- Turns a jack's shaft into 50 mm of lift, by half a turn between dead centres.
- Datum: the shaft's axis, z outward from the crank's inner side; mm.
- Shaft: 20 in diameter, ending at z 15, with a 6 by 6 by 14 key whose top is 12.5 from the axis. The key points away from the crank pin.
- Crank pin: 16.04 in diameter, to be held fast. The rod on it begins at z 16 and bears up to 1.8 kN.
- A bearing plate lies 2 behind the inner side. On some cranks it holds flush inductive sensors, 12 across and 36 from the axis. They must see the pin's end of the crank only within about 20° of each dead centre, and never its hub.
- Dry, indoors; 600 a year.

Half the lift gives the throw: 25 mm. The rest of the outline follows from the sensor. A 15 mm radius round the pin reaches the sensor's middle at 20° from dead centre, while a 22 mm hub stays clear of its edge at 30 mm. Tangents join the two.

At mid-stroke, 1,800 N × 25 mm gives about 46 N m with the rod's slant. The key takes that as 4,600 N on some 38 mm² of flank, or about 120 MPa, so I use C45 and the full 15 mm of thickness.

Outline and both bores are milled in one set-up, which keeps the throw true and the bores parallel. The pin is pressed into a plain 16 mm bore with 7 mm of wall round it. The keyway is broached right through, and an M6 set screw on the key keeps the crank from creeping off the shaft.

CAD program (FreeCAD, mm):

```python
"""Crank."""

import math
import FreeCAD as App
import Part
from FreeCAD import Vector

LEAD_IN = 0.5
AXLE_D = 20
THROW = 25
CRANK = 15
CRANK_HUB_R = 22
EYE_R = 15
PIN_D = 16
FAR = 1000  # longer than anything that is cut through


def sin(degrees):
    return math.sin(math.radians(degrees))


def cos(degrees):
    return math.cos(math.radians(degrees))


def asin(ratio):
    return math.degrees(math.asin(ratio))


def belted(a, ra, b, rb):
    """Two circles and what lies between their common tangents, as a face."""
    way = math.degrees(math.atan2(b[1] - a[1], b[0] - a[0]))
    swing = 90 - asin((ra - rb) / math.dist(a, b))
    on = lambda centre, r, angle: Vector(centre[0] + r * cos(angle), centre[1] + r * sin(angle), 0)
    edges = [
        Part.LineSegment(on(a, ra, way - swing), on(b, rb, way - swing)).toShape(),
        Part.Arc(on(b, rb, way - swing), on(b, rb, way), on(b, rb, way + swing)).toShape(),
        Part.LineSegment(on(b, rb, way + swing), on(a, ra, way + swing)).toShape(),
        Part.Arc(on(a, ra, way + swing), on(a, ra, way + 180), on(a, ra, way - swing)).toShape(),
    ]
    return Part.Face(Part.Wire(edges))


def half_section(points):
    """A turned piece's half section through (diameter, z) points, in the XZ plane."""
    corners = [Vector(d / 2, 0, z) for d, z in points]
    return Part.Face(Part.makePolygon(corners + corners[:1]))


def bored(d):
    """The room of a through bore whose mouth, with its lead-in, is at the origin and that runs to -z."""
    section = half_section([(0, 0), (d + 2 * LEAD_IN, 0), (d, -LEAD_IN), (d, -FAR), (0, -FAR)])
    return section.revolve(Vector(0, 0, 0), Vector(0, 0, 1), 360)


CRANK_KEY = (14, 6, 6)
KEYWAY_TOP = AXLE_D / 2 + 2.8

crank = belted((0, 0), CRANK_HUB_R, (-THROW, 0), EYE_R).extrude(Vector(0, 0, CRANK))
crank = crank.cut(bored(AXLE_D).rotated(Vector(0, 0, 0), Vector(1, 0, 0), 180))
crank = crank.cut(bored(PIN_D).translated(Vector(-THROW, 0, CRANK)))
crank = crank.cut(Part.makeBox(KEYWAY_TOP, CRANK_KEY[1], FAR, Vector(0, -CRANK_KEY[1] / 2, -FAR / 2)))
crank = crank.cut(
    Part.makeCylinder(6 / 2, CRANK_HUB_R - KEYWAY_TOP, Vector(CRANK_HUB_R, 0, CRANK / 2), Vector(-1, 0, 0))
)

result = crank
Part.show(result)
```
